In a 400 A knife switch, pairs of copper blades grip the contact tongues between them, and each blade needs a spring behind it that presses with about 80 N at either end. The spring works in a window 20.3 mm wide through a 36 mm insulating rotor. Measured from the rotor's axis and the window's outer wall, the back of the 20 mm wide blade lies 3.3 mm away with the contacts closed and 3.8 mm away when open, and it has round pits, 5 mm across and 1.5 mm deep, centred 20.8 mm to either side; the spring must stay centred on the blade through every switching, next to warm copper, and 120,000 are needed a year.

With only 3.3 mm between wall and blade, a leaf fits where a coil would not. It is stamped and bent from 0.8 mm stainless 301, which keeps its spring beside warm copper.

A short flat in the middle rests on the window's wall. From there two arms rise to the blade, and meet it 18.7 mm either side of the axis when the contacts are closed. A 2.5 mm rise and the 0.8 mm thickness then fill the 3.3 mm gap.

That is the leaf's pressed shape. A leaf bent to it would touch the closed blade with no force instead of 80 N, and lie 0.5 mm loose behind the open one. With the flat's own bending counted, 80 N moves each arm by 80 × 15.7² × (15.7 / 3 + 3) / (190,000 × 19 × 0.8³ / 12) = 1.05 mm, so the free rise is 2.5 + 1.05 = 3.55 mm, with the arms bent to about 13°. At that angle they reach only 18.5 mm from the axis, and the closed blade spreads them to 18.7 mm. The open blade still feels about 40 N at either end.

The leaf is 19 mm wide, nearly the full window, to spread the bending: 80 N × 15.7 mm / (19 × 0.8² / 6) = 620 MPa, which calls for spring-hard strip. The bends have a 4 mm inside radius, five thicknesses.

Each arm ends in a tip 3 mm wide and 4 mm long that drops into the blade's pit. This holds the spring in place without another part, while the wide shoulders beside the tip press on solid copper.

The part in CadQuery (millimetres):

```python
"""Contact spring, drawn in its free shape; a closed blade presses it flatter."""

from math import atan, cos, degrees, hypot, radians, sin, tan
import cadquery as cq

BAR_T = 4
BLADE_ROOM = 8.3
BLADE_T = 3
LEAF_T, LEAF_W, LEAF_R, LEAF_FLAT, LEAF_SPAN, LEAF_TIP, LEAF_TIP_W = 0.8, 19, 4, 3, 18.5, 4, 3  # the span grows to 18.7 when pressed
LEAF_PRESS = 1.05  # how far 80 N moves each arm
LEAF_RISE = BLADE_ROOM - BAR_T / 2 - BLADE_T - LEAF_T + LEAF_PRESS
LEAF_ANGLE = degrees(atan(LEAF_RISE / (LEAF_SPAN - LEAF_FLAT)))
LEAF_ARM = hypot(LEAF_RISE, LEAF_SPAN - LEAF_FLAT) + LEAF_TIP


def polar(r, angle):
    return r * cos(radians(angle)), r * sin(radians(angle))


reach, rise = polar(LEAF_ARM, LEAF_ANGLE)
end_z, end_x = polar(LEAF_T / 2, LEAF_ANGLE)
bend_x = LEAF_FLAT - (LEAF_R + LEAF_T / 2) * tan(radians(LEAF_ANGLE / 2))


def bend(r, angle):
    """A point on the bend, at an angle from its lowest point."""
    x, z = polar(r, angle - 90)
    return bend_x + x, LEAF_R + LEAF_T + z


# the edge view of one half of the bent strip
leaf = (
    cq.Workplane("XZ", origin=(0, LEAF_W / 2, 0))
    .moveTo(0, 0)
    .lineTo(bend_x, 0)
    .threePointArc(bend(LEAF_R + LEAF_T, LEAF_ANGLE / 2), bend(LEAF_R + LEAF_T, LEAF_ANGLE))
    .lineTo(LEAF_FLAT + reach + end_x, LEAF_T / 2 + rise - end_z)
    .lineTo(LEAF_FLAT + reach - end_x, LEAF_T / 2 + rise + end_z)
    .lineTo(*bend(LEAF_R, LEAF_ANGLE))
    .threePointArc(bend(LEAF_R, LEAF_ANGLE / 2), (bend_x, LEAF_T))
    .lineTo(0, LEAF_T)
    .close()
    .extrude(LEAF_W)
    .mirror("YZ", union=True)
)

# narrow tips
corners = (
    cq.Workplane("XY")
    .rarray(2 * (LEAF_SPAN + LEAF_TIP), LEAF_W + LEAF_TIP_W, 2, 2)
    .box(2 * LEAF_TIP, LEAF_W, LEAF_W)
)
result = leaf.cut(corners)
```
